Between the robot's flange and the gripper's base plate we need a stand-off that also carries the valves and a junction box. Heights count from the base plate's top; x runs along the tool.

- Robot: ISO 9409-1-125-6-M10, screws entered from below.
- Base plate: M10 threads at x = -75, 0, 75 and y = ±75. Two 8 mm pins stand 8 high at (-37.5, 75) and (37.5, -75).
- In the middle, 16 mm guide rods at (0, ±32) rise to 19, among four M6 screw heads at (±13, ±39).
- Four 6 mm hoses go down through an opening 32 x 62 at (47, 29).
- Valve unit on one x side, 106 x 129, M4 screws 94 x 116 apart; box on the other, 94 x 130, screws 80 x 115 apart.
- One M5 thread for a clip that takes the pull of the robot's lines.

It lifts about 1,700 N. Forty a year.

The two units want upright walls about 130 high, and both sets of M10 screws need a hand and a key inside. A length of extruded square tube, 203.2 with a 12.7 wall, gives both when its open ends face sideways. It is 6061, sawn to 190.5, milled and red anodised, with no welds to distort it.

Top and bottom are faced by 0.5, so that both seats are flat and parallel. That leaves 202.2 of height and 12.2 mm decks.

The top deck has the flange's six 10.5 holes, two 10 mm pin holes and a 50 bore. In the floor, a slot 50 x 108 clears rods and screw heads.

Two round holes would fight over the pins' spacing. One pin therefore enters an 8.02 hole, and the other a slot 8.02 x 10 that points at the first. The hose opening's inner edge is chamfered 1 mm. The M5 thread sits in the rim of one wall, 130 up.

CAD program (CadQuery, mm):

```python
"""Riser. A length of square tube, open along y, standing on z = 0, the base plate's top.

MANIFOLD_Z and BOX_Z count from the plate's underside, PLATE_T lower.
"""

import math
import cadquery as cq

PLATE_T = 12
RISER, RISER_L, RISER_WALL = 203.2, 190.5, 12.7  # extruded square tube 8 x 8 x 1/2 inch
RISER_SKIM = 0.5  # faced off top and bottom, so that both seats are flat and parallel
RISER_H, RISER_DECK = RISER - 2 * RISER_SKIM, RISER_WALL - RISER_SKIM
FLANGE_PCD, FLANGE_HOLE, FLANGE_DOWEL, FLANGE_BORE = 125, 10.5, 10, 50  # robot flange ISO 9409-1-125-6-M10
FLANGE_HOLES = [(FLANGE_PCD / 2 * math.cos(math.radians(a)), FLANGE_PCD / 2 * math.sin(math.radians(a))) for a in range(0, 360, 60)]
FLANGE_DOWELS = [(0, FLANGE_PCD / 2), (0, -FLANGE_PCD / 2)]
RISER_PITCH = 75
RISER_HOLES = [(x, y) for y in (-RISER_PITCH, RISER_PITCH) for x in (-RISER_PITCH, 0, RISER_PITCH)]
RISER_DOWELS = [(-RISER_PITCH / 2, RISER_PITCH), (RISER_PITCH / 2, -RISER_PITCH)]
RISER_DOWEL, RISER_DOWEL_DEEP = 8, 8.5
DOWEL_PLAY = 0.02  # the 8 mm pins are pressed into the base plate, and slip into the riser
RISER_DOWEL_SLOT = 10  # the first dowel places the riser; the second only clocks it, in a slot that points at the first
FLOOR_SLOT_W, FLOOR_SLOT_L = 50, 108  # clears the guide rods and screw heads
HOSE_WAY, HOSE_WAY_AT, HOSE_WAY_R, HOSE_WAY_EDGE = (32, 62), (47, 29), 6, 1
MANIFOLD_Z = 122.5
MANIFOLD_HOLES = [(y, z) for y in (-47, 47) for z in (-58, 58)]
BOX_Z = 119.5
BOX_HOLES = [(x, y) for x in (-40, 40) for y in (-57.5, 57.5)]
ANCHOR_AT, ANCHOR_TAP = ((RISER - RISER_WALL) / 2, 130), 13  # on the riser's far rim, the screw of the clip that takes the pull of the robot's three lines
CLEARANCE = {3: 3.4, 4: 4.5, 5: 5.5, 6: 6.6, 8: 9, 10: 11}


bore = (
    cq.Workplane("XY", origin=(0, 0, RISER_H / 2))
    .box(RISER - 2 * RISER_WALL, RISER_L, RISER - 2 * RISER_WALL)
    .edges("|Y")
    .fillet(0.5)
)
riser = (
    cq.Workplane("XY")
    .box(RISER, RISER_L, RISER_H, centered=(True, True, False))  # both seats are faced
    .cut(bore)
)

# robot flange
riser = (
    riser.copyWorkplane(cq.Workplane("XY", origin=(0, 0, RISER_H)))
    .circle(FLANGE_BORE / 2)
    .pushPoints(FLANGE_HOLES)
    .circle(FLANGE_HOLE / 2)
    .pushPoints(FLANGE_DOWELS)
    .circle(FLANGE_DOWEL / 2)
    .cutBlind(-RISER_DECK)
)

# floor
(hose_x, hose_y), (hose_w, hose_l) = HOSE_WAY_AT, HOSE_WAY
hose_way = (
    cq.Workplane("XY", origin=(hose_x, hose_y, 0))
    .rect(hose_w, hose_l)
    .extrude(RISER_DECK)
    .edges("|Z")
    .fillet(HOSE_WAY_R)
)
riser = (
    riser.copyWorkplane(cq.Workplane("XY"))
    .slot2D(FLOOR_SLOT_L, FLOOR_SLOT_W, 90)
    .pushPoints(RISER_HOLES)
    .circle(CLEARANCE[10] / 2)
    .cutBlind(RISER_DECK)
    .cut(hose_way)
    .edges(
        cq.selectors.BoxSelector(
            (hose_x - hose_w / 2 - 1, hose_y - hose_l / 2 - 1, RISER_DECK - 0.1),
            (hose_x + hose_w / 2 + 1, hose_y + hose_l / 2 + 1, RISER_DECK + 0.1),
        )
    )
    .chamfer(HOSE_WAY_EDGE)
)

riser = (
    riser.copyWorkplane(cq.Workplane("XZ", origin=(ANCHOR_AT[0], RISER_L / 2, ANCHOR_AT[1])))
    .circle(5 / 2)
    .cutBlind(ANCHOR_TAP)  # M5
)

(x0, y0), (x1, y1) = RISER_DOWELS
riser = (
    riser.copyWorkplane(cq.Workplane("XY"))
    .pushPoints([(x0, y0)])
    .circle((RISER_DOWEL + DOWEL_PLAY) / 2)
    .pushPoints([(x1, y1)])
    .slot2D(RISER_DOWEL_SLOT, RISER_DOWEL + DOWEL_PLAY, math.degrees(math.atan2(y1 - y0, x1 - x0)))
    .cutBlind(RISER_DOWEL_DEEP)
)

riser = (
    riser.copyWorkplane(cq.Workplane("YZ", origin=(RISER / 2, 0, MANIFOLD_Z - PLATE_T)))
    .pushPoints(MANIFOLD_HOLES)
    .circle(4 / 2)
    .cutBlind(-RISER_WALL)  # M4
    .copyWorkplane(cq.Workplane("YZ", origin=(-RISER / 2, 0, BOX_Z - PLATE_T)))
    .pushPoints(BOX_HOLES)
    .circle(4 / 2)
    .cutBlind(RISER_WALL)  # M4
)

result = riser
```
